We need the contact that carries current from a main wire to a tap in a bolted plastic clamp. Four work in parallel, two facing two, so the yearly number is 800,000.

Take the level where the blade leaves its jaw as z = 0, with the bolt at y = 0. The main lies at y +13 mm, conductor 3.3 to 9.5; the tap at y −13, conductor 2.6 to 7.4; copper or aluminium. The blade must go through the jackets and bite the metal without cutting a thin wire through. Facing blades close until their zero levels are 11 mm apart and must not touch.

Each end takes 1.4 kN, against the bolt's force at the middle. The four carry 130 A together. Behind the blade, a steel nut lies at 10.5 mm and needs at least 2.5 mm of plastic before it. Across the wires there is room for 36 mm. It must stay in its jaw without fasteners, and must not go in reversed.

Bending decides the depth. The moment at the bolt is 1.4 kN × 13 mm = 18 N m. At mid-length the blade is 2 mm thick and 11.9 mm deep; hard copper at about 320 MPa holds 2 × 11.9² / 4 × 320 = 23 N m fully plastic. The section beside the innermost main teeth is still 2 × 8 mm, or 2 A/mm² at a quarter of 130 A.

At this number the blade is blanked from strip, so every feature lies in one outline. It is tinned to meet aluminium, and not tumbled, which would blunt the teeth.

Each end has four teeth, at 2.0 mm pitch for the main and 1.6 mm for the tap. The middle gullet is shallow, and a thin wire lies in it. Tips are at most 5.4 mm high, so facing ones stay 0.2 mm apart. Roots have a 0.3 mm radius.

Barbs of 0.2 mm at both ends plough into the slot. The hump on the back is 1 mm off centre, so a reversed blade stands 2 mm proud.

The model, in build123d:

```python
"""Blade."""

from math import copysign
from build123d import *

CHANNEL_Y = 13.0
BLADE_T = 2.0
BLADE_L = 34.0
BACK_H, BACK_L, BLADE_END_H = 5.5, 27.0, 4.3
BELLY_H, BELLY_L, HEEL_H = 4.4, 12.0, 1.5  # the deep bridge bears most of the jaw's bending
HUMP_H, HUMP_Y, HUMP_FLANK = 7.5, (-3.5, 5.5), 1.5  # off centre, so that a blade seats only one way round
ROOT_R, BARB, BARB_Z = 0.3, 0.2, 3.1  # the barbs plough into the slot's ends
MAIN = (CHANNEL_Y, 2.0, 1.7, 2.5, (5.1, 4.9, 4.9, 4.9))  # 8 to 1/0 AWG
TAP = (-CHANNEL_Y, 1.6, 2.4, 3.8, (5.4, 5.4, 5.4, 5.2))  # 10 to 2 AWG
ROOTS = MAIN[2:4] + TAP[2:4]


def mirrored(half):
    """A whole outline from its right half."""
    return half + [(-u, v) for u, v in reversed(half) if u]


def blade_back():
    near, far = HUMP_Y
    end = [(BLADE_L / 2, 0), (BLADE_L / 2, BLADE_END_H), (BACK_L / 2, BACK_H)]
    hump = [(far + HUMP_FLANK, BACK_H), (far, HUMP_H), (near, HUMP_H), (near - HUMP_FLANK, BACK_H)]
    return end + hump + mirrored(end)[3:]


def tooth_row(y, pitch, root, vee, tips):
    """From the belly to the blade's end. A thin wire lies in the middle V; no gullet is wide enough to pass it."""
    heights = (vee, tips[0], root, tips[1], vee, tips[2], root, tips[3])
    side = copysign(1, y)
    teeth = [(y + side * (n / 2 - 2) * pitch, -height) for n, height in enumerate(heights)]
    return [(side * BELLY_L / 2, -BELLY_H), *teeth, (side * BLADE_L / 2, -HEEL_H)]


def blade_outline():
    """A bridge with four wedge teeth and a barb at each end."""
    barbs = mirrored([(BLADE_L / 2, BARB_Z), (BLADE_L / 2 + BARB, BARB_Z)])
    return tooth_row(*TAP)[::-1] + tooth_row(*MAIN) + barbs[:2] + blade_back()[1:-1] + barbs[2:]


with BuildPart() as blade:
    with BuildSketch(Plane.YZ) as outline:
        Polygon(*blade_outline(), align=None)
        fillet(outline.vertices().filter_by(lambda v: -v.Y in ROOTS), ROOT_R)
    extrude(amount=BLADE_T / 2, both=True)

result = blade.part
```
